- Rigid frame of a hand-held snap-off knife; 500,000 a year. Used on dusty, damp sites.
- Datum: y = 0 on the blade's centreline, + to the spine; z = 0 on the channel's inner floor; x runs to the tail.
- Steel channel: 20.2 mm wide, z = -0.8 to 3.2, x = 19 to 164, with a narrow tab to 169. Goes in from the front; 9 mm open on top.
- Its two tabs, 8.4 mm wide, bend down to z = -3.4. One bears rearward at x = 133, one forward at x = 151, with 196 N.
- Behind x = 152 its floor springs down, by 0.75 mm at x = 166.5.
- Thumb cap: 8 mm wide in the handle, 9.4 mm above z = 7.5; runs from x = 48 to the tail.
- The slider, 18.3 mm wide, leaves at the rear.
- An elastomer grip is moulded over spine, belly and back.
- Tail takes an 8 mm hook.
- Closed knife within 185 x 50 x 25 mm.

The body must hold a long steel channel tightly and still come out of a mould. It is injection moulded in 30 % glass-filled polypropylene, parted at z = 1.2.

Two side cores form the channel's seat and meet at x = 80, each with 0.55 degrees of draft. That taper would leave the channel loose at the ends, so straight ribs 0.8 mm wide bear on its walls and lips with 0.05 mm of clearance. A 12 degree lead-in starts each rib.

Wells 9.2 mm wide take the bent tabs; 196 N on 8.4 x 1.8 mm is 13 MPa. Under the springing floor the seat falls away by up to 1.5 mm.

The slot is 9.2 mm wide and the face lies at z = 7.2, just under the cap. Behind the channel the plastic would be some 10 mm thick, so cells core it from the front and grooves from the back. The grooves also key the grip. A finger guard stands 5 mm below the waist of the finished handle, and the tail loop is 9 mm across.

The model, in CadQuery:

```python
"""Handle body."""

import math
import cadquery as cq

CHANNEL_W = 20.2
SHEET, BEND_R, ROOM = 0.8, 0.8, 2.4  # strip, inner radius and height under the lips
WINDOW_X = 154
WINDOW_L = 6
WINDOWS = [(130, 1), (WINDOW_X, -1)]
CHANNEL_END = 163.6
TAB_END = 169.2
HOLLOW_X, LEAF_DROP = 149.5, 1.5  # the hollow under the channel's leaf, the part of its floor that springs down
OUTLINE = [(42, 14.3, 2.2), (40, 13.7, 1.8), (39.1, 12, 1.6), (39.5, 9.5, 1.8), (41.5, 5, 2), (46, -5, 2), (49.5, -13, 2.2),
           (52.5, -17.5, 3), (56, -19.1, 3.2), (60, -17.8, 4), (65, -15.8, 4.5), (74, -14.2, 4.5), (86, -13.8, 4.5),
           (104, -14.8, 5), (122, -17.1, 5.5), (140, -20.6, 5.5), (154, -24.4, 4), (163, -27.3, 2.5), (168, -28.5, 2.2),
           (172.5, -27.3, 2.2), (178, -24.1, 2.2), (181.8, -21.5, 2.2), (183.3, -17.3, 2.2), (181.3, -12, 2.2), (177.5, -6, 2),
           (173, 1, 1.5), (166, 6.7, 1.5), (160, 10.8, 2.5), (153, 13.6, 4), (143, 15.3, 5.5), (128, 16.1, 6.5),
           (110, 16.2, 6.5), (86, 15.6, 6), (62, 15, 5.5), (52, 14.6, 4.5), (46, 14.4, 3)]
FACE_Z, PARTING_Z, BACK_Z, DRAFT = 7.2, 1.2, -10.8, 1.5
BACK_CENTRE, BACK_TAPER = 50, (0.3, 0.55)  # the back is a dome that thins toward the loop
SLOT_W, SLOT_CHAMFER, SLOT_R, SLOT_FRONT = 9.2, 0.5, 1.3, (42, 46)
LOOP, LOOP_R = [(148.6, -14, 2.6), (167.4, -24.1, 6), (178, -17.9, 2), (176, -14, 1.5)], 1.8
MOUTH = [(164, 9), (166.3, 6.3, 1.5), (165.2, 4.9), (170.8, -0.1, 30), (174, -4.4), (186, -4.4), (186, 9)]
WELL_W, WELL_RIB, PLUG = SLOT_W, 1.6, (163.3, -3.4, 2)  # the grip shows through these holes
SEAT_X, SEAT_DRAFT, SEAT_PLAY, SEAT_WALL, LAND_W, LAND_Y, EXIT_X, CORE_ENDS = 80, 0.55, 0.05, 1.6, 0.8, 7, 158, (20, 200)
LAND_X, LAND_LEAD = {1: 43, -1: 51}, 12  # the upper and lower lands begin with a lead-in of so many degrees
RACK_ROOM = 0.3  # the seat stands clear of the channel's lips, for the slider's locking teeth
CELLS, CELL_W, CELL_SLANT, CELL_Z, WELL_Z = [(49, 67), (69, 86), (88, 105), (107, 124), (127.5, 132.5), (136, 149)], 7, 3, -6, -4.2
KEY_W, GROOVES, GROOVE_Z = 3.4, [((45, 152), 7.4), ((51.5, 167), -7.4)], -3.4
SLITS, SLIT_X, SLIT_PITCH, SLIT_Y, SLIT_Z = 8, 114.6, 5.2, (-26, -12.4), 3.2
GUARD_POCKET = [(53.2, SLIT_Y[1], 1), (54.8, -15.6, 1), (58.4, -15.6, 0.5), (60.5, -20), (62, -20), (62, SLIT_Y[1], 1)]
SPINE = [(43.8, 18.3), (46.8, 8.3, 3), (155.8, 8.3, 3.2), (157, 18.3)]
BELLY = [(65, -29.7), (158, -29.7), (158.2, -22.5, 2), (135.9, -8.7, 18), (54.5, -8.7, 2)]
WRAP = [SPINE[0], (45.9, 11.3, 2), (44.2, 8.5, 2), (53.6, -12.7, 1), (56.5, -12.7), *BELLY[:3], (152.7, -19.1, 2), (152.7, -10.8, 2),
        (170, -10.8, 2), (162, 3, 5), *SPINE[2:]]  # joins spine and belly across the back
SKIN, SKIN_SHIFT = 1.8, 0.3  # the core is shifted toward the belly: the grip is thicker at the spine, where notches are cut in it
PLAY = 0.15
LIP_Z, FLOOR_Y, SEAT_Z = ROOM + SHEET, CHANNEL_W / 2 - SHEET - BEND_R, -SHEET - SEAT_PLAY
UP, SIDES = (0, 0, 1), (1, -1)


def about(middle, length):
    return middle - length / 2, middle + length / 2


def across(width):
    return about(0, width)


def oblong(x, y, radius=0):
    """The corners of a rectangle between pairs of limits."""
    return [(x[i], y[j], radius) for i, j in ((0, 0), (1, 0), (1, 1), (0, 1))]


def mirrored(half, middle=0):
    """Corners on one side of x = middle, and back along the other."""
    return [(middle + side * x, *rest) for side in (1, -1) for x, *rest in half[::side]]


def profile(plane, corners, grow=0):
    """A closed wire on a workplane from corners (x, y) or (x, y, radius), its sides moved out by grow."""
    points = [cq.Vector(*c[:2]) for c in corners]
    ahead = [(b - a).normalized() for a, b in zip(points, points[1:] + points[:1])]
    sides = list(zip(ahead[-1:] + ahead[:-1], ahead))
    turns = [math.atan2(u.cross(v).z, u.dot(v)) for u, v in sides]
    grow = math.copysign(grow, sum(turns))  # the turns add up to a full circle, left or right
    arcs = []
    for corner, point, (u, v), turn in zip(corners, points, sides, turns):
        point = point + (u + v).cross(cq.Vector(*UP)) * (grow / (1 + u.dot(v)))
        rounded = len(corner) > 2 and corner[2] > 0
        radius = corner[2] + math.copysign(1, turn) * grow if rounded else 0
        reach = radius * math.tan(abs(turn) / 2)
        middle = point + (v - u).normalized() * (radius / math.cos(turn / 2) - radius)
        arcs.append((rounded, point - u * reach, middle, point + v * reach))
    first = arcs[0][3]
    wire = plane.moveTo(first.x, first.y)
    for rounded, start, middle, end in arcs[1:] + arcs[:1]:
        wire = wire.lineTo(start.x, start.y)
        if rounded:
            wire = wire.threePointArc(middle, end)
    return wire.close()


def block(x, y, z):
    """A box between pairs of limits."""
    return cq.Workplane(origin=(min(x), min(y), min(z))).box(*(abs(b - a) for a, b in (x, y, z)), centered=False)


def sideways(corners, y):
    """A prism of corners (x, z) between the limits y."""
    return profile(cq.Workplane("XZ", origin=(0, y[0], 0)), corners).extrude(y[0] - y[1])


def drafted(corners, start, end, angle=DRAFT, plane="XY"):
    """A prism from start to end along the plane's normal that widens by the draft angle."""
    spread = abs(end - start) * math.tan(math.radians(angle))
    wires = [profile(cq.Workplane(plane).workplane(offset=level), corners, grow).val() for level, grow in ((start, 0), (end, spread))]
    return cq.Workplane(obj=cq.Solid.makeLoft(wires, True))


def hull(skin=0, shift=0):
    """The handle's outer form, or the core one skin under it: a flat face with rounded edges, and a domed back."""
    points = [cq.Vector(x, y - shift) for x, y, _ in OUTLINE]
    knots = [0.0]
    for a, b in zip(points, points[1:] + points[:1]):
        knots.append(knots[-1] + (b - a).Length)
    rim = cq.Edge.makeSpline(points, periodic=True, parameters=knots)
    rows = [(p, cq.Vector(*UP).cross(rim.tangentAt(knot, mode="parameter")), min(skin, width / 2), width)
            for p, knot, (_, _, width) in zip(points, knots, OUTLINE)]
    turns = [math.radians(angle) for angle in range(0, 90, 12)]
    halves = []
    for end, rounding, (taper_x, taper_y) in ((FACE_Z - skin + shift, 1, (0, 0)), (BACK_Z + skin, 0, BACK_TAPER)):
        sections = []
        for turn in turns:
            rise = math.sin(turn) / math.sin(turns[-1])
            lean = 1 - math.cos(turn) + 0.1 * rise  # a quarter ellipse, with draft at the parting
            ring = [p + inward * (inset + (width - inset) * rounding * lean) for p, inward, inset, width in rows]
            ring = [cq.Vector(p.x - (p.x - BACK_CENTRE) * taper_x * lean, p.y * (1 - taper_y * lean), PARTING_Z + (end - PARTING_Z) * rise)
                    for p in ring]
            sections.append(cq.Wire.assembleEdges([cq.Edge.makeSpline(ring, periodic=True, parameters=knots)]))
        halves.append(cq.Solid.makeLoft(sections))
    return cq.Workplane(obj=halves[0]).union(cq.Workplane(obj=halves[1]))


def on_loop_rim(edge):
    """Whether an edge runs round the loop on the handle's face or back."""
    box = edge.BoundingBox()
    return box.xmin > LOOP[0][0] - 1 and (box.zmin > PARTING_Z + 1 or box.zmax < PARTING_Z - 1)


def handle():
    """Body and grip as one, with the loop and the rear mouth."""
    through = lambda corners: drafted(corners, PARTING_Z, FACE_Z + 1).union(drafted(corners, PARTING_Z, BACK_Z - 1))
    return hull().cut(through(LOOP)).edges().filter(on_loop_rim).fillet(LOOP_R).cut(through(MOUTH))


def prong(y, end):
    """One side of the channel's seat between the limits y, drafted toward x = end."""
    corners = [(u, v, BEND_R + SHEET - 0.1 if abs(u) > FLOOR_Y else 0) for u, v, _ in oblong(sorted(y), (SEAT_Z, LIP_Z + RACK_ROOM))]
    return drafted(corners, SEAT_X, end, SEAT_DRAFT, "YZ")


def lands(side):
    """Ribs of the seat that bear on the channel's wall and on its lip."""
    start, rise = LAND_X[side], 2
    rib = lambda level: [(start - rise / math.tan(math.radians(LAND_LEAD)), level + rise), (start, level), (CHANNEL_END, level), (CHANNEL_END, level + rise)]
    wall = [(x, side * y) for x, y in rib(CHANNEL_W / 2 + SEAT_PLAY)]
    return [profile(cq.Workplane(origin=(0, 0, PARTING_Z - LAND_W / 2)), wall).extrude(LAND_W),
            sideways(rib(LIP_Z + SEAT_PLAY), about(side * LAND_Y, LAND_W))]


def leaf_room(y):
    """The seat's floor falls away under the channel's leaf, and stops it before it is overbent."""
    rear, low = CORE_ENDS[1], SEAT_Z - LEAF_DROP
    return sideways([(HOLLOW_X, 0), (HOLLOW_X, SEAT_Z), (TAB_END, low), (rear, low - 0.5), (rear, 0)], y)


def side_core(end):
    """Two prongs beside the slot. The rear one also opens the spine, where the slider leaves."""
    prongs = []
    for side in SIDES:
        room = prong((side * SLOT_W / 2, side * (CHANNEL_W / 2 + SEAT_PLAY)), end)
        for land in lands(side):
            room = room.cut(land)
        if end > SEAT_X:
            room = room.union(leaf_room((0, side * (FLOOR_Y + 2 * PLAY))))
            if side > 0:
                spine_exit = block((EXIT_X, end), (0, CHANNEL_W), (BACK_Z, FACE_Z))
                room = room.union(prong((SLOT_W / 2, CHANNEL_W), end).intersect(spine_exit))
        prongs.append(room.cut(block(CORE_ENDS, across(SLOT_W), (BACK_Z, FACE_Z))))
    return prongs


def slot():
    """The slot down to the channel's floor, with rounded corners at the front and a broken edge."""
    edge, (upper, lower), (front, rear) = SLOT_W / 2, SLOT_FRONT, CORE_ENDS
    plan = [(front, edge + 2.4), (upper - 1.8, edge + 2.4), (upper, edge, SLOT_R), (rear, edge),
            (rear, -edge), (lower, -edge, SLOT_R), (lower + 0.2, -FLOOR_Y), (front, -FLOOR_Y)]
    floor = block(CORE_ENDS, across(SLOT_W), (SEAT_Z, LIP_Z)).union(leaf_room(across(SLOT_W)))
    return floor.union(drafted(plan, LIP_Z, FACE_Z + 1)).union(drafted(plan, FACE_Z - SLOT_CHAMFER, FACE_Z + 0.2, 45))


def wells():
    """The pockets for the channel's bent tabs; a tab wraps round one end of each."""
    x, reach, z = WINDOW_L / 2, BEND_R + PLAY, SEAT_Z + 0.01
    half = [(x, WELL_Z), (x, z, BEND_R), (x + reach, z), (x + reach, 0)]
    return [sideways(mirrored(half, middle), across(WELL_W)) for middle, _ in WINDOWS]


def cells():
    """Pockets under the channel; the first follows the slant of the handle's front."""
    rooms = [oblong(x, across(CELL_W), 1.5) for x in CELLS]
    x, *rest = rooms[0][3]
    rooms[0][3] = (x - CELL_SLANT, *rest)
    return [drafted(room, CELL_Z, 0, 1) for room in rooms]


def deep_keys():
    """Slits in the belly and the pocket in the guard; they reach past the parting."""
    slits = [oblong(about(SLIT_X + i * SLIT_PITCH, KEY_W), SLIT_Y, 1) for i in range(SLITS)]
    return [drafted(key, SLIT_Z, BACK_Z - 1, 0.6) for key in (*slits, GUARD_POCKET)]


def soft_room():
    """What the body leaves free for the grip: its patches down to the core, the keys and the through-holes."""
    # keeps a wall round the seat where the spine falls away
    seat_wall = oblong(across(CHANNEL_W + 2 * SEAT_WALL), (-SHEET - SEAT_WALL, LIP_Z + RACK_ROOM + SEAT_WALL), 3)
    core = hull(SKIN, SKIN_SHIFT).union(profile(cq.Workplane("YZ", origin=(EXIT_X, 0, 0)), seat_wall).extrude(-10))

    room = drafted(WRAP, PARTING_Z, BACK_Z - 1)
    for patch in (SPINE, BELLY):
        room = room.union(drafted(patch, PARTING_Z, FACE_Z + 1))
    room = room.cut(core)

    grooves = [drafted(oblong(x, about(y, KEY_W), 1), GROOVE_Z, BACK_Z - 1, 0.75) for x, y in GROOVES]
    holes = [block(about(WINDOW_X, WINDOW_L), (side * WELL_RIB / 2, side * WELL_W / 2), (WELL_Z, BACK_Z)) for side in SIDES]
    plug = cq.Workplane(origin=(*PLUG[:2], SEAT_Z)).circle(PLUG[2] / 2).extrude(BACK_Z)
    for key in (*grooves, *holes, *deep_keys(), plug):
        room = room.union(key)
    return room.cut(leaf_room(across(SLOT_W)))


result = handle()
for room in (soft_room(), slot(), *side_core(CORE_ENDS[0]), *side_core(CORE_ENDS[1]), *wells(), *cells()):
    result = result.cut(room)
```
